This part closes the bottom edge of a sheet-metal cabinet and passes the machine's weight to its legs. Measure from the middle of its underside.

The cabinet's 1.5 mm stainless 304 walls stand on top of it, 400 mm square outside, and are welded on all round. Four threaded leg inserts are welded in at x ±170, y ±170; each has a 22.4 mm spigot that comes up from below, above a 25 mm collar. Expect up to 350 N on one leg when somebody leans over a corner.

A service cover with a soft gasket seals against the underside. Its rim reaches 194 mm from the middle on each side, and its corners are cut off to pass between the legs. Its eight M4 weld nuts sit on top of your part, with 5.8 mm pilots, at (±187, ±80) and (±80, ±187). Through the middle we must get a gear motor 80 mm square, which then stands with its middle at x -13, y 0, and after it a wiring plate of 148 × 187 mm, which goes up beside the motor on the +x side, its 148 mm along x. Wet floor side, wiped daily; 300 a year.

A flat frame does this job, so it is one laser-cut piece of stainless 304, which welds to the cabinet without a change of metal. I choose 3 mm, twice the wall's thickness, because the legs load it beside the walls and not under them.

The opening is 360 mm across. That leaves a 20 mm land along each side, of which the cover's rim laps 14 mm for the gasket. The motor passes with plenty of room. Beside it, the 148 mm wide wiring plate has 153 mm.

In the corners I cut the opening off by 80 mm. This leaves about 31 mm of plate between each leg hole and the opening, where the leg's load comes in. The cut corners have 10 mm radii.

The leg holes are 22.6 mm, so the spigots drop in with 0.2 mm of play and locate themselves for welding. The eight nut holes are 6 mm for the 5.8 mm pilots.

CAD program (build123d, mm):

```python
"""Floor frame."""

from build123d import *

CABINET_W = 400
FLOOR_T = 3  # the walls stand on the floor frame
OPENING_W, OPENING_CORNER, OPENING_R = 360, 80, 10  # service opening; its cover passes between the feet
COVER_SCREW_OUT, COVER_SCREW_SIDE = 187, 80
LEG_OUT = 170
ROD_D = 25
ROD_WALL = 1.2
WELD_NUT_HOLE = 6
CORNERS = [(1, 1), (-1, 1), (-1, -1), (1, -1)]
LEGS = [(i * LEG_OUT, j * LEG_OUT) for i, j in CORNERS]
COVER_HOLES = [(i * x, j * y) for i, j in CORNERS for x, y in ((COVER_SCREW_OUT, COVER_SCREW_SIDE), (COVER_SCREW_SIDE, COVER_SCREW_OUT))]


def octagon(width, corner, radius):
    """A square with its corners cut off, clear of the legs."""
    with BuildSketch() as outline:
        Rectangle(width, width)
        chamfer(outline.vertices(), corner)
        fillet(outline.vertices(), radius)
    return outline.sketch


with BuildPart() as frame:
    with BuildSketch():
        Rectangle(CABINET_W, CABINET_W)
        add(octagon(OPENING_W, OPENING_CORNER, OPENING_R), mode=Mode.SUBTRACT)
    extrude(amount=FLOOR_T)
    with Locations(*LEGS):
        Hole(ROD_D / 2 - ROD_WALL)
    with Locations(*COVER_HOLES):
        Hole(WELD_NUT_HOLE / 2)

result = frame.part
```
